Each digit of a prosthetic hand is closed by a braided cord, 0.8 mm thick, that pulls with up to 50 N, and this part anchors the cord's knotted end in the fingertip and sets its length by 2 mm either way. It works in an M2.5 nut, 2 mm thick and held in the tip; on the joint's side of the nut lies a tunnel 4 mm across, along whose axis the cord arrives, and on the other a 2.8 mm hole through which a 1.3 mm hex key comes from outside. The cord must not be twisted or cut as the length is set, sweat can reach the part, and 200 a year are needed.

Turning the adjuster must not twist the cord, so the knot sits loose in the nose and can swivel. The cord enters by a 1 mm hole on the axis, and its knot lies in a 2.4 mm cross hole. Tumbling breaks the outer edges, but can't be trusted to reach the inner one, where the 1 mm hole opens into the cross hole and the knot bears with up to 50 N. Left sharp, that edge could cut the cord, so it is rounded by 0.2 mm, with abrasive cord drawn through the 1 mm hole and out at each end of the cross hole in turn.

The nose is 3.6 mm thick and 4.6 mm long, and slides in the 4 mm tunnel. At the cross hole 2.2 mm² of steel remain, so 50 N gives about 22 MPa.

Behind the nose come a 1.1 mm relief and thread up to 7 mm from the shoulder. That covers the 2 mm nut and 2 mm of travel each way. The far end has a 1.3 mm hex socket, 1.5 mm deep, broached over a 1.35 mm pilot hole.

Stainless steel 303 turns well and resists sweat better than plain steel. The part is turned from rod, then drilled in a jig.

CAD program (build123d, mm):

```python
"""Tendon screw. The tensioner: Z from its shoulder. The tendon enters the nose on the axis, and its knot lies in the cross hole."""

from build123d import *

TENSION_THREAD = 2.5
TENSION_L = 7
TENSION_RELIEF = (1.8, 1.1)
TENSION_KEY = (1.3, 1.5)
TENSION_PILOT = (1.35, 2)
NOSE_D = 3.6
NOSE_L = 4.6
NOSE_EDGE = 0.3
NOSE_BORE = 1
KNOT_D = 2.4
KNOT_EDGE = 0.2  # the knot bears on this edge: rounded with abrasive cord, as tumbling may not reach it


def rod(a, b, d):
    a, b = Vector(a), Vector(b)
    return Solid.make_cylinder(d / 2, (b - a).length, Plane(a, z_dir=b - a))


def keep_out(*tools, at=Location()):
    """Cuts the tools from the piece that is being built."""
    add([at * tool for tool in tools], mode=Mode.SUBTRACT)


def hub(radius, x0, x1):
    return rod((x0, 0, 0), (x1, 0, 0), 2 * radius)


(relief_d, relief_w), (key, key_deep), (pilot, pilot_deep) = TENSION_RELIEF, TENSION_KEY, TENSION_PILOT
with BuildPart() as part:
    Cylinder(NOSE_D / 2, NOSE_L, align=(Align.CENTER, Align.CENTER, Align.MAX))
    Cylinder(relief_d / 2, relief_w, align=(Align.CENTER, Align.CENTER, Align.MIN))
    add(rod((0, 0, relief_w), (0, 0, TENSION_L), TENSION_THREAD))
    for end in (0, -1):
        chamfer(part.edges().filter_by(GeomType.CIRCLE).sort_by(Axis.Z)[end], NOSE_EDGE)
    keep_out(rod((0, 0, -NOSE_L), (0, 0, -NOSE_L / 2), NOSE_BORE), Pos(0, 0, -NOSE_L / 2) * hub(KNOT_D / 2, -NOSE_D, NOSE_D))
    # The curved edge nearest to the knot is the one where the bore opens into the cross hole
    fillet(part.edges().filter_by(GeomType.LINE, reverse=True).sort_by_distance((0, 0, -NOSE_L / 2))[0], KNOT_EDGE)
    with Locations((0, 0, -NOSE_L)):
        Cone(NOSE_BORE / 2 + NOSE_EDGE, NOSE_BORE / 2, NOSE_EDGE, align=(Align.CENTER, Align.CENTER, Align.MIN), mode=Mode.SUBTRACT)
    with BuildSketch(Plane.XY.offset(TENSION_L)):
        RegularPolygon(key / 2, 6, major_radius=False)
    extrude(amount=-key_deep, mode=Mode.SUBTRACT)
    with Locations((0, 0, TENSION_L)):
        Hole(pilot / 2, pilot_deep)

result = part.part
```
